Under a 357 mm wide conveyor belt we need the surface that it slides on, with up to 200 N of parcels on top. 800 a year.

Measure x from the inner side plate's face and y from the middle of the belt's run. The belt covers x = 22 to 379. A guide bead on its underside starts at x = 368 and must run free. Rollers of 56 mm diameter turn at y = ±243, their tops level with the sliding surface. Between the plate and the belt, a lid rests on your surface up to x = 18.

Three cross members, 40 mm wide, lie at y = −150, 0 and +150. Each has M4 clearance holes at x = 66 and 320, open from below. Nothing may stand above the surface. The belt's fabric back rubs on it all day at up to 1.5 m/s, in dusty air.

A coating would wear off under the belt, so I choose bare stainless 304 sheet.

It is 1.5 mm thick. Between cross members 110 mm is unsupported: 200 N in the middle gives 200 × 110 / 4 over 136 mm³, about 40 MPa, and a sag near 0.3 mm.

In x the bed runs from 0.5 to 364 mm. It starts beside the plate to hold up the lid, and stops 4 mm before the guide bead.

In y it spans 410 mm, and each end is folded down by 14 mm. The belt then meets a smooth bend in place of a cut edge, and the lip stiffens the 35 mm that overhangs the last member. About 12 mm stays free between the lip's foot and the roller.

Six 4 mm holes over the members' holes take studs pressed in flush, so that no head touches the belt. They must be the hardened kind for stainless sheet, as ordinary ones are too soft to bite into 304. Laser and brake do all of it.

CAD program (CadQuery, mm):

```python
"""Slider bed. Here x is the brief's x plus 14, and z = 0 is the sliding surface."""

import cadquery as cq

MEMBER_Y = (-150, 0, 150)
BED_X, BED_Y, BED_T, BED_LIP, STUD_X = (14.5, 378), 205, 1.5, 14, (80, 334)


def channel(width, height, radius):
    """A block along the bed, standing on the lips' lower edge, with its two long top edges rounded."""
    return (
        cq.Workplane("XY", origin=(BED_X[0], 0, -BED_LIP))
        .box(BED_X[1] - BED_X[0], width, height, centered=(False, True, False))
        .edges("|X and >Z")
        .fillet(radius)
    )


BED_STUDS = [(x, y) for x in STUD_X for y in MEMBER_Y]

bed = (
    channel(2 * BED_Y, BED_LIP, 2 * BED_T)
    .cut(channel(2 * (BED_Y - BED_T), BED_LIP - BED_T, BED_T))
    .copyWorkplane(cq.Workplane("XY"))
    .pushPoints(BED_STUDS)
    .hole(4)
)

result = bed
```
